A lead screw moves the table of a bench mill, and this part joins the screw's two nuts to the table. Two a year.

Datum: the screw axis.

- The table's flat underside is 15.5 mm above. A slot with an 8.2 mm mouth crosses over the screw and takes M5 nuts anywhere along it.
- Fixed nut: flange 26 mm, body 13 mm across and 10 mm long, four screw holes on a 20 mm circle.
- Second nut: hexagon 17 mm across flats and 3 mm thick, with a boss 13 mm across and 8 mm long. It must slide but not turn.
- A spring between them, 16.5 mm outside, 16 mm free, 4.5 N/mm, must press with at least 25 N and never go solid. The nut must already be keyed while the spring is slack.
- Thrust: 20 N in work, 155 N at a stall.
- Bearing blocks leave 110 mm of width, centred on the screw.

The hexagonal pocket is what makes this a printed part: it would be awkward to mill, and costs nothing in a print. I print it solid in PETG with the screw axis upright, so the bores come out round.

The body is 36 mm long. One end takes the flange, 2 mm deep. From the other, a 17.4 mm hexagon runs 14 mm in to a step, followed by 8 mm of round spring room. With the spring slack, the nut's head is already inside the hexagon. Pushed in, it lands on the step with the spring at 8 mm. It then backs off by less than one 2 mm thread pitch, which leaves 27 to 36 N.

Two M5 holes 42 mm apart pass through 18 mm thick ears, and a tongue between them enters the table's slot. At a stall, 155 x 15.5 / 18 = 133 N on the two screws together keeps the holder from tipping.

The part in CadQuery (millimetres):

```python
"""Nut holder. The Y screw runs along z, the table lies on +y."""

import math

import cadquery as cq

GRID = 30
TONGUE_LENGTH, TONGUE_WIDTH, TONGUE_HEIGHT = 15, 7.8, 1.5  # locates a printed piece in a slot
CLEAR = {3: 3.4, 4: 4.5, 5: 5.5, 6: 6.6}
TAPPING_PILOT, TAPPING_DEPTH = 2.3, 8
LEAD_IN = 0.5
Y_SCREW = 10
LEAD_NUT = {8: (22, 10.2, 16, 14), 10: (26, 13, 20, 17)}  # flange, body, hole circle, the preload nut's flats
FLANGE_SUNK = 2
PRELOAD_POCKET, PRELOAD_STEP = 22, 8  # the pocket keys the nut while its spring is still slack; the nut bottoms on the step
SPRING = {8: (13, 1.2, 5.1), 10: (16.5, 1.4, 4.5)}  # outside, wire, N/mm
PILLOW = {8: (15, 55, 42, 13, 5, 30, 22, 5.5), 10: (18, 67, 53, 16, 6, 35, 26, 7)}  # KP08, KP000: centre height, foot, holes, width, foot height, ring, insert, hole
Y_SCREW_Z = GRID + PILLOW[Y_SCREW][0]
TABLE_Z = 63.5
BLOCK_EAR = 18
HOLDER_WIDTH, HOLDER_LENGTH, HOLDER_BELLY, HOLDER_HOLES = 56, 36, 30, 42


def turned(*outline):
    """A body of revolution about z from its (radius, z) corners."""
    return cq.Workplane("XZ").polyline(outline).close().revolve(360, (0, 0, 0), (0, 1, 0))


def seat(d, depth):
    """The room of a bore that goes down from z = 0, with its lead-in."""
    return turned((0, 0), (0, -depth), (d / 2, -depth), (d / 2, -LEAD_IN), (d / 2 + LEAD_IN, 0))


def tongue():
    """Stands on y = 0 and enters a profile's slot that runs along x."""
    base, tip = TONGUE_WIDTH / 2, TONGUE_WIDTH / 2 - TONGUE_HEIGHT
    return (
        cq.Workplane("YZ")
        .polyline([(0, -base), (TONGUE_HEIGHT, -tip), (TONGUE_HEIGHT, tip), (0, base)])
        .close()
        .extrude(TONGUE_LENGTH / 2, both=True)
    )


def lead_nut_room(d, through):
    """Flange recess and screw pilots below z = 0; the spring's seat and the preload nut's keyed pocket are entered from the far face."""
    flange, body, circle, flats = LEAD_NUT[d]
    floor, bore, key = PRELOAD_POCKET - through, SPRING[d][0] + 0.4, flats + 0.4
    pilots = (
        cq.Workplane("XY")
        .polarArray(circle / 2, 45, 360, 4)
        .circle(TAPPING_PILOT / 2)
        .extrude(-(FLANGE_SUNK + TAPPING_DEPTH))
    )
    spring_seat = cq.Workplane("XY", origin=(0, 0, floor)).circle(bore / 2).extrude(-PRELOAD_STEP)
    pocket = (
        cq.Workplane("XY", origin=(0, 0, floor - PRELOAD_STEP))
        .polygon(6, key / math.cos(math.pi / 6))
        .extrude(PRELOAD_STEP - PRELOAD_POCKET)
        .rotate((0, 0, 0), (0, 0, 1), 30)
    )
    return (
        seat(flange + 0.4, FLANGE_SUNK)
        .union(cq.Workplane("XY").circle(body / 2 + 0.2).extrude(-through))
        .union(pilots)
        .union(spring_seat)
        .union(pocket)
        .union(turned((0, -through), (key / 2 + 2, -through), (0, key / 2 + 2 - through)))
    )


rise = TABLE_Z - Y_SCREW_Z
belly = cq.Workplane("XY").center(0, -0.5).circle(HOLDER_BELLY / 2).extrude(HOLDER_LENGTH / 2, both=True)
holder = (
    cq.Workplane("XY")
    .box(HOLDER_WIDTH, BLOCK_EAR, HOLDER_LENGTH)
    .edges("|Z")
    .fillet(1)
    .translate((0, rise - BLOCK_EAR / 2, 0))
    .union(belly)
    .cut(lead_nut_room(Y_SCREW, HOLDER_LENGTH).translate((0, 0, HOLDER_LENGTH / 2)))
    .union(tongue().translate((0, rise, 0)))
    .copyWorkplane(cq.Workplane("ZX", origin=(0, rise, 0)))
    .pushPoints([(0, -HOLDER_HOLES / 2), (0, HOLDER_HOLES / 2)])
    .hole(CLEAR[5])
)

result = holder
```
